Grip on the wire handle of an optical module, pulled by one fingertip.
- The wire is 0.8 in diameter. Its top bar runs between two arms, 13.3 apart on centres, with corner radii of 1.0.
- The bar isn't closed: the wire's ends face each other across a gap of 0.6, centred 3 from the middle. This part must join them.
- The bar swings at a radius of 10.51 and passes a fixed bead whose crown is at 9.63. The grip should ride over it with 0.15 to 0.2 of spring, as a click.
- When shut, the bar's axis is 1.2 above the metal under it.
- Black, the colour code for multimode.
- 0 to 70 °C; 200,000 a year.

The wire's ends have to be held, not just covered, so the sleeve is moulded straight onto the bent wire. PA6 is tough and slides well over the bead, and it is coloured black in the mass.

The diameter follows from the click. Bead crown and bar axis pass 0.88 apart, so a radius of 1.05 gives 0.17 of spring. It also leaves 0.15 over the metal when the handle is shut. Around the wire the wall is an even 0.65.

A length of 11.8 covers the whole straight bar and just enters the corner bends. The shorter wire end is then held over about 2.6. The end edges are rounded 0.3 for the finger. The mould parts in the plane of the handle's sloping upper arms, so the top of the bent wire lies flat in it.

The model, in CadQuery:

```python
"""Bail sleeve. Black for multimode; moulded over both ends of the wire."""

from math import cos, radians, sin
import cadquery as cq

EDGE_R = 0.3
NOSE_W = 12.3
WIRE, WIRE_R = 0.8, 1
END_X, END_GAP = 3, 0.6  # the wire's ends meet off centre, where a pull bends the top bar less
SIDE_PLAY = 0.1
LEG_X = NOSE_W / 2 + SIDE_PLAY + WIRE / 2
SLEEVE_D, SLEEVE_L = 2.1, 11.8
BEND_X = LEG_X - WIRE_R

# the top bar and its bends, in the plane of the sloping arms
path = (
    cq.Workplane("XY")
    .moveTo(-LEG_X, -WIRE_R)
    .threePointArc(
        (-BEND_X - WIRE_R * cos(radians(45)), -WIRE_R + WIRE_R * sin(radians(45))),
        (-BEND_X, 0),
    )
    .lineTo(BEND_X, 0)
    .tangentArcPoint((LEG_X, -WIRE_R), relative=False)
)
bail = cq.Workplane("ZX", origin=(-LEG_X, -WIRE_R, 0)).circle(WIRE / 2).sweep(path)
gap = cq.Workplane("XY", origin=(END_X, 0, 0)).box(END_GAP, 2 * WIRE, 2 * WIRE)

sleeve = (
    cq.Workplane("YZ")
    .cylinder(SLEEVE_L, SLEEVE_D / 2)
    .edges("%CIRCLE")
    .fillet(EDGE_R)
    .cut(bail.cut(gap))
)

result = sleeve
```
